- Grip cover for one side of an angler's folding knife; it also seats a long leaf spring.
- Datum: the knife's pivot for lengths, the handle's centre line for heights.
- Lies on a 1 mm brass liner, between bolsters that end 11.5 mm and 108 mm behind the pivot. The rear bolster is 3 mm thick.
- Follows the liner's edges: 8.7 mm either side of the centre line at the front, 10.4 mm at the rear.
- Leaf spring: 6 mm wide, 1.2 mm thick, on the centre line. Its tail ends 85 mm back and bears 3 mm above the liner with up to 23 N; from there it arches up toward the front and runs out over the front bolster.
- A rivet in a 1.5 mm hole holds the leaf down, 48 mm back.
- A 2.4 mm pin crosses the whole handle 66.5 mm back, 6.6 mm toward the back edge.
- Wet hands, salt water, oil. The whole knife may weigh 240 g.
- 1,000 a year.

The cover is large and lightly loaded, so it is rosewood: about 6 g, where nickel silver of the same size would be 59 g. It is milled from sawn strip with the grain along the handle, then oiled.

At 4 mm thick it takes a groove 1 mm deep, which puts the leaf's tail at the required 3 mm. The groove is 6.4 mm wide for the 6 mm leaf and runs out at the front, where the leaf rises.

Three 2 mm pin holes fix it to the liner. Two are at the rear, 98 mm back and 6.3 mm either side of the centre line, behind the groove. The third is 21 mm back and 5.3 mm off centre, which leaves 1.1 mm of wood beside the groove.

The length is 96.4 mm, with 0.05 mm free at each end. The long edges are rounded to 1.5 mm for the hand, and a 1 mm bevel brings the rear end down to the 3 mm bolster.

The part in CadQuery (millimetres):

```python
"""Lever scale."""

from math import radians, tan
import cadquery as cq

HALF, TAPER = 8.5, 1  # half its height at the pivot; degrees a side
SCALE_FRONT, SCALE_REAR, SEAM = -11.5, -108, 0.05
BOLSTER, SCALE = 3, 4
ROUND = 1.5
SCALE_BEVEL = 1
CENTRE_PIN = (-66.5, 6.6)
LEVER_PINS = [(-21, -5.3), (-98, -6.3), (-98, 6.3)]
CENTRE_D = 2.5
PIN_D = 2
RIVET_D = 1.5
LEAF_W = 6
LEAF_TAIL = -85
LEAF_RIVET = (-48, 0)
CHANNEL = 6.4
TAIL_END = LEAF_TAIL + LEAF_W / 2


def half(x):
    return HALF - x * tan(radians(TAPER))


def outline(x0, x1):
    """The handle's outline between two places."""
    return (
        cq.Workplane("XY")
        .polyline([(x0, -half(x0)), (x1, -half(x1)), (x1, half(x1)), (x0, half(x0))])
        .close()
    )


def channel(x0, x1, width=CHANNEL):
    """The leaf's channel, between the centres of its round ends."""
    return (
        cq.Workplane("XY", origin=(0, 0, BOLSTER))
        .center((x0 + x1) / 2, 0)
        .slot2D(x1 - x0 + width, width)
        .extrude(SCALE)
    )


def wood_scale(pins, side):
    """side -1: the piece is turned over to be fitted."""
    bevel = (
        cq.Workplane("XZ")
        .center(SCALE_REAR + SEAM, SCALE)
        .polygon(4, 2 * SCALE_BEVEL)
        .extrude(2 * HALF, both=True)
    )
    return (
        outline(SCALE_REAR + SEAM, SCALE_FRONT - SEAM)
        .extrude(SCALE)
        .faces(">Z")
        .edges("<Y or >Y")
        .fillet(ROUND)
        .cut(bevel)
        .copyWorkplane(cq.Workplane("XY", origin=(0, 0, SCALE)))
        .pushPoints([(CENTRE_PIN[0], side * CENTRE_PIN[1])])
        .hole(CENTRE_D)
        .pushPoints([(x, side * y) for x, y in pins])
        .hole(PIN_D)
    )


result = (
    wood_scale(LEVER_PINS, -1)
    .cut(channel(TAIL_END, SCALE_FRONT))
    .copyWorkplane(cq.Workplane("XY", origin=(0, 0, SCALE)))
    .pushPoints([LEAF_RIVET])
    .hole(RIVET_D)
)
```
